Stator lamination for a servo motor: 300 a motor, 360,000 a year, in a stack 152.4 mm long.

All sizes are from the shaft axis.
- Rotor: eight poles, 112.1 mm across.
- Housing: seat of 208 mm; the stack is bonded into it and needs a thin gap for the adhesive. Two dog-point screws, 5.5 mm across, reach in from -y to a radius of 100.5 mm and must clock the stack.
- Winding: twelve coils of 80 turns, 1.5 mm wire, one round each tooth, laid by a needle from the bore.
- End insulators: two pegs of 3 mm on each tooth, 97 mm out along the tooth and 12 mm to either side.

Each tooth carries 3.6 mWb at 133 Hz. Peak torque is 152.5 N m. There is no fan, so losses matter.

The field alternates at 133 Hz, so the sheet is thin: 0.5 mm M400-50A, insulated on both faces. At 360,000 a year a progressive die is the obvious tool, and one closed ring keeps the stack round.

Teeth 18 mm wide carry 3.6 mWb over 150 mm of steel, or 1.33 T. The ring behind the slots has 10.1 mm of steel at its weakest, across the peg holes, and carries up to 0.58 of that flux there, at 1.4 T, since neighbouring teeth peak a third of a cycle apart. Tooth tips widen to 25 mm and leave openings of about 4.6 mm at the bore for the needle. The bore of 114 mm leaves 0.95 mm to the rotor.

The outside is 207.92 mm, which gives the adhesive 0.04 mm all round. A notch 5.8 mm wide takes the dog points; it lies behind a tooth, where the flux divides. The 3.2 mm peg holes first line up the sheets on stacking pins.

CAD program (FreeCAD, mm):

```python
"""Stator sheet."""

import FreeCAD as App
import Part
from FreeCAD import Vector
from math import atan2, cos, hypot, pi, sin, tan

STATOR_D = 208
NOTCH_W, NOTCH_FLOOR, NOTCH_R = 5.8, 100.5, 0.5
SHEET = 0.5
TEETH, BORE_D, TOOTH_W, YOKE_X, NECK_X, TIP_W, TIP_X = 12, 114, 18, 90, 61.5, 25, 58.5
BOND_PLAY, SLOT_R = 0.08, 0.8
PEG_X = 97
PEG_Y = 12
PEG_D = 3
TIP_SLOPE = atan2((TIP_W - TOOTH_W) / 2, NECK_X - TIP_X)
Z = Vector(0, 0, 1)


def slot_corners(inset=0):
    """One side of the slot beside the tooth on +x: neck, root, and the slot's middle at the yoke."""
    half, yoke = TOOTH_W / 2 + inset, YOKE_X - inset
    return [(NECK_X + inset * tan(TIP_SLOPE / 2), half), (yoke, half), (yoke, yoke * tan(pi / TEETH))]


def across_slot(points):
    """The same points on the next tooth, in the order that goes on round the slot."""
    c, s = cos(2 * pi / TEETH), sin(2 * pi / TEETH)
    return [(x * c + y * s, x * s - y * c) for x, y in points[::-1]]


def slot_outline():
    side = [(BORE_D / 2 - 3, TIP_W / 2), (TIP_X, TIP_W / 2), *slot_corners()]
    return side + across_slot(side)[1:]


def upright_edges(shape):
    return [e for e in shape.Edges if abs(e.CenterOfMass.z - SHEET / 2) < 1e-6]


def around(shape):
    """The shape once for each tooth."""
    return [shape.rotated(Vector(), Z, i * 360 / TEETH) for i in range(TEETH)]


def stator_window():
    """The bore with its twelve slots."""
    points = [Vector(x, y, 0) for x, y in slot_outline()]
    slot = Part.Face(Part.makePolygon(points + points[:1])).extrude(Z * SHEET)
    corners = [e for e in upright_edges(slot) if hypot(e.CenterOfMass.x, e.CenterOfMass.y) > BORE_D / 2]
    slot = slot.makeFillet(SLOT_R, corners)
    # the bore's seam lies in a slot's mouth
    bore = Part.makeCylinder(BORE_D / 2, SHEET).rotated(Vector(), Z, 180 / TEETH)
    return bore.multiFuse(around(slot))


# the rim's seam lies in the notch
sheet = Part.makeCylinder((STATOR_D - BOND_PLAY) / 2, SHEET).rotated(Vector(), Z, -90)
sheet = sheet.cut(stator_window())

notch = Part.makeBox(NOTCH_W, NOTCH_W, SHEET, Vector(-NOTCH_W / 2, -NOTCH_FLOOR - NOTCH_W, 0))
sheet = sheet.cut(notch.makeFillet(NOTCH_R, upright_edges(notch)))

holes = []
for y in (PEG_Y, -PEG_Y):    # stacking pins, then the insulators' pegs
    holes += around(Part.makeCylinder(PEG_D / 2 + 0.1, SHEET, Vector(PEG_X, y, 0)))
sheet = sheet.cut(holes)

result = sheet
Part.show(result)
```
